Inside an 8 mm air gripper, one small part has to support the return spring, guide the piston's stem and end the opening stroke. Heights z are from the gripper's base, piston at rest.

- It enters a bore of 8 H6 from below, up to a shoulder at z 16.8, and must not turn there.
- Spring: 7.6 mm outside, 6.4 inside, upper end at z 14.7.
- Stem: 4.44 mm acetal, greased, running along z.
- Buffer on the stem: 6 mm outside, top at z 9.1. It must be met after 3.3 mm of travel.
- A blade on the stem, 11.6 mm long in x and 2 mm thick, rests with its underside at z 14.85 and rises from there.
- Air above the piston must escape upward.
- Up to 40 N upward, 5 to 60 °C.
- Yearly need: 3,000.

All the working faces share one axis, so this is a turned part in 6061, anodised. Press seat, sleeve and stem bore come from one chucking.

The flange is 8.02 h6, pressed into the 8 H6 bore. The press keeps it from turning, and both spring and buffer push it toward its shoulder. Below the flange a 6.2 mm sleeve centres the spring and reaches down to z 12.4, which is the buffer's top plus the 3.3 mm stroke. The sleeve's length therefore sets the stroke.

A slot 2.5 mm wide crosses the flange from z 14.6 upward. The resting blade dips into it with 0.25 mm to spare below, and air escapes through it. Below the slot, 2.2 mm of closed ring remains to guide the stem. The bore is 4.5 mm, because pressing the slotted flange in closes its upper part a little.

The part in build123d (millimetres):

```python
"""Spring seat. Flanged sleeve in the guide block: it holds the spring, guides the stem and stops the buffer"""

from build123d import *

HEIGHT = 27.2
PISTON_STROKE = 3.3
EDGE_BREAK = 0.15
LEAD_IN = 0.3
PORT_L = 3.2
SEAT_BORE_D = 8  # H6
PASSAGE = (12.8, 2.5)  # for the driver's blade
PISTON_Z = PORT_L
PISTON_COLLAR_H = 0.6
PISTON_LAND = 0.8
SEAL_GROOVE_W = 2.3
SEAL_GROOVE_Z = PISTON_Z + PISTON_COLLAR_H
PISTON_TOP = SEAL_GROOVE_Z + SEAL_GROOVE_W + PISTON_LAND
HUB_D = 6.2  # centres the spring, on the piston and on the seat
HUB_TOP = PISTON_TOP + 0.6
STEM_GUIDE_D = 4.5  # H7
BUFFER_H = 1.6
SPRING_FITTED = 7.8  # 4.5 when open; with its ground ends it is solid at 3.45
SPRING_TOP = PISTON_TOP + SPRING_FITTED
SEAT_D = SEAT_BORE_D + 0.02  # h6, a press fit that keeps its slot in line with the blade
SEAT_Z = HUB_TOP + BUFFER_H + PISTON_STROKE
SEAT_TOP = 16.8
SEAT_SLOT_Z = SPRING_TOP - 0.1
ON_BASE = (Align.CENTER, Align.CENTER, Align.MIN)


def half_section(points):
    """A closed profile of (radius, z) points, to be revolved about Z."""
    with BuildSketch(Plane.XZ) as profile:
        with BuildLine():
            Polyline(points, close=True)
        make_face()
    return profile.sketch


SLEEVE_PROFILE = [(HUB_D / 2, SEAT_Z), (HUB_D / 2, SPRING_TOP), (SEAT_D / 2, SPRING_TOP)]

with BuildPart() as seat:
    revolve(half_section([(STEM_GUIDE_D / 2, SEAT_Z + LEAD_IN), (STEM_GUIDE_D / 2 + EDGE_BREAK, SEAT_Z),
                          *SLEEVE_PROFILE, (SEAT_D / 2, SEAT_TOP - LEAD_IN), (SEAT_D / 2 - LEAD_IN, SEAT_TOP),
                          (STEM_GUIDE_D / 2, SEAT_TOP)]), Axis.Z)
    # The blade dips into a slot across the flange, which also vents the spring's room
    with Locations((0, 0, SEAT_SLOT_Z)):
        Box(*PASSAGE, HEIGHT, align=ON_BASE, mode=Mode.SUBTRACT)

result = seat.part
```
